A measuring head slides up and down this upright column and is clamped at any height. The column's foot stands in a 19 mm bore, 15 mm below the base's top face, and an M8 cap screw enters it by 13.5 mm from below; the head has a 19 mm H7 bore, 40 mm long, whose upper edge must reach 209 mm above that top face with its full length still gripped. The head can bring 100 N down at 108 mm from the column's axis, damp hands touch the surface daily, and the yearly need is 1,000.

The head must slide by hand yet grip when its bore is squeezed, so I make the column Ø18.94 mm, 0.06 mm under the bore. The load bends it with 100 N × 108 mm = 10.8 N m, which is only 16 MPa at this diameter. Stiffness matters more than strength here, and a full bar gives it.

C45 bright bar is turned at both ends, ground and hard chromed, so that clamping doesn't score it and damp hands don't rust it. One diameter runs from end to end, which lets it be ground centreless. The length is 241 mm: 15 mm in the base and 226 mm above, 17 mm more than the head needs. The M8 thread is 18 mm deep, so the screw can't bottom. Chamfers of 0.8 mm lead the column into both bores.

CAD program (FreeCAD, mm):

```python
"""Column. The origin is at the centre of its foot, 15 mm below the base's top face."""

import FreeCAD as App
import Part
from FreeCAD import Vector

DOWN = App.Placement(Vector(0, 0, 0), App.Rotation(Vector(1, 0, 0), 180))
PITCH = {3: 0.5, 4: 0.7, 5: 0.8, 6: 1, 7: 0.5, 8: 1.25, 10: 0.75}  # M7 and M10 are fine threads
COLUMN_BORE = 19
COLUMN_L = 241
COLUMN_EDGE = 0.8
COLUMN_D = COLUMN_BORE - 0.06
COLUMN_M = 8
COLUMN_TAP = 18


def tapped_hole(m, depth):
    """A blind thread that runs down from z = 0, drilled two pitches deeper, as a tool to subtract."""
    thread = Part.makeCylinder(m / 2, depth, Vector(0, 0, 0), Vector(0, 0, -1))
    drill = Part.makeCylinder((m - PITCH[m]) / 2, depth + 2 * PITCH[m], Vector(0, 0, 0), Vector(0, 0, -1))
    return thread.fuse(drill).removeSplitter()


column = Part.makeCylinder(COLUMN_D / 2, COLUMN_L)
column = column.makeChamfer(COLUMN_EDGE, [e for e in column.Edges if isinstance(e.Curve, Part.Circle)])
column = column.cut(tapped_hole(COLUMN_M, COLUMN_TAP).transformed(DOWN.toMatrix()))

result = column
Part.show(result)
```
